- The clear part that a hand twists to drive a pepper mill; it also closes the chamber. Up to 0.8 N m should need at most 30 N, and a jam brings 3 N m.
- Heights are from its lower outer edge.
- Collar below: bore 40 across, upper edge at −0.5; ledge at −4, from 34 to 39.9 across, takes 100 N while the top turns. The collar's band is 44.2 across.
- Steel driver, fixed in the top: hexagon 11 across flats, 5.5 high, corner radius 0.8, upper face at +20; sleeve 9 across below it, down to +7.
- Shaft, 5 mm square: has to find the driver when the top is refitted blind.
- Adjusting nut: stands on the driver, 8.8 across; its 15 mm grip starts at +29.4 and needs finger room.
- Room: 70 mm across.
- Crumbs and damp collect on top and should stay out of the pepper. 60,000 a year.

Acrylic is clear and light, and injection moulding gives the polished flare directly. The rim measures 63.5 mm after rounding, so 0.8 N m takes 25 N.

A spigot 39.6 across and 4 long turns in the collar with 0.4 mm of play and rests on its ledge. The contact is about 183 mm², or 0.55 MPa at 100 N.

The driver's head lies in a hexagonal pocket 11.2 across flats and is bonded there, which spreads the torque: about 6.6 MPa in use and 25 in a jam. Under it, the boss opens into a 13 mm funnel that leads the shaft in.

A solid flare would cool slowly and sink. A dish 8 mm deep behind the rim and a 35 mm recess below core it out. The driver stands in a pad 3 mm above the dish's floor, so crumbs and drips collect round it and not in its hole. The mould parts at the rim; a thick sprue feeds the flare, and its stub is milled and polished.

The part in CadQuery (millimetres):

```python
"""Top."""

import math
import cadquery as cq

DRAFT, BORE_DRAFT = 1, 0.5
ROOT_R = 0.3  # on the two edges of the spigot's tip
COLLAR_H = 11
JOURNAL_D = 40
JOURNAL_PLAY = 0.4
THRUST_Z = 7.5  # the ledge in the collar on which the top turns
TOP_GAP, TOP_H = 0.5, 25
TOP_LOW_D, TOP_MID_D, TOP_RIM_D, RIM_R = 44.6, 51.8, 65.2, 1
RECESS_D = 35
RECESS_H, BOSS_D, BOSS_H = 13, 15.5, 8
DISH_D, DISH_FLOOR_D, DISH_DEPTH = 56, 40, 8  # cores out the top behind its rim
PAD_D, PAD_H = 19, 3  # round the driver, above the dish's floor
FUNNEL_D = 13  # leads the shaft's tip into the driver
SPIGOT_H = COLLAR_H + TOP_GAP - THRUST_Z
PAD_Z = TOP_H - DISH_DEPTH + PAD_H
HEX_AF, HEX_R, HEX_H, BUSH_D, DRIVER_H = 11, 0.8, 5.5, 9, 13
DRIVER_GAP = 0.2


def lean(height, angle=DRAFT):
    """How far a drafted wall leans over its height."""
    return height * math.tan(math.radians(angle))


spigot, recess, bore = (JOURNAL_D - JOURNAL_PLAY) / 2, RECESS_D / 2, (BUSH_D + DRIVER_GAP) / 2
boss_z, dish_z = RECESS_H - BOSS_H, TOP_H - DISH_DEPTH
rim, dish_edge, dish_floor = (TOP_RIM_D / 2, TOP_H), (DISH_D / 2, TOP_H), (DISH_FLOOR_D / 2, dish_z)
pad_root, pad_edge = (PAD_D / 2 + lean(PAD_H, 20), dish_z), (PAD_D / 2, PAD_Z)
roof_edge, boss_root, boss_edge = (recess - lean(RECESS_H), RECESS_H), (BOSS_D / 2 + lean(BOSS_H), RECESS_H), (BOSS_D / 2, boss_z)
spigot_tip = (spigot - lean(SPIGOT_H), -SPIGOT_H), (recess + lean(SPIGOT_H), -SPIGOT_H)

outline = (
    cq.Workplane("XY")
    .moveTo(TOP_LOW_D / 2, 0)
    .lineTo(spigot, 0)
    .lineTo(*spigot_tip[0])
    .lineTo(*spigot_tip[1])
    .lineTo(*roof_edge)
    .lineTo(*boss_root)
    .lineTo(*boss_edge)
    .lineTo(FUNNEL_D / 2, boss_z)
    .lineTo(bore, PAD_Z - DRIVER_H)
    .lineTo(bore + lean(DRIVER_H, BORE_DRAFT), PAD_Z)
    .lineTo(*pad_edge)
    .lineTo(*pad_root)
    .lineTo(*dish_floor)
    .tangentArcPoint(dish_edge, relative=False)
    .lineTo(*rim)
    .threePointArc((TOP_MID_D / 2, TOP_H / 2), (TOP_LOW_D / 2, 0))
    .close()
)
section = cq.Sketch().face(outline.val())
for radius, points in (
    (RIM_R, [rim]),
    (2, [dish_edge, boss_root]),
    (1, [roof_edge, boss_edge, pad_root, pad_edge]),
    (0.8, [(spigot, 0)]),
    (0.5, [(TOP_LOW_D / 2, 0)]),
    (ROOT_R, spigot_tip),
):
    for x, z in points:
        section = section.reset().vertices(cq.NearestToPointSelector((x, z, 0))).fillet(radius)
section = section.reset()

top = cq.Workplane("XZ").placeSketch(section).revolve(360, (0, 0, 0), (0, 1, 0))

# Pocket for the driver's head, which lies on its floor
pocket = (
    cq.Sketch()
    .regularPolygon((HEX_AF + DRIVER_GAP) / 2 / math.cos(math.radians(30)), 6, angle=30)
    .vertices()
    .fillet(HEX_R)
    .reset()
)
top = top.cut(
    cq.Workplane("XY")
    .workplane(offset=PAD_Z - HEX_H)
    .placeSketch(pocket)
    .extrude(HEX_H, taper=-BORE_DRAFT)
)

result = top
```
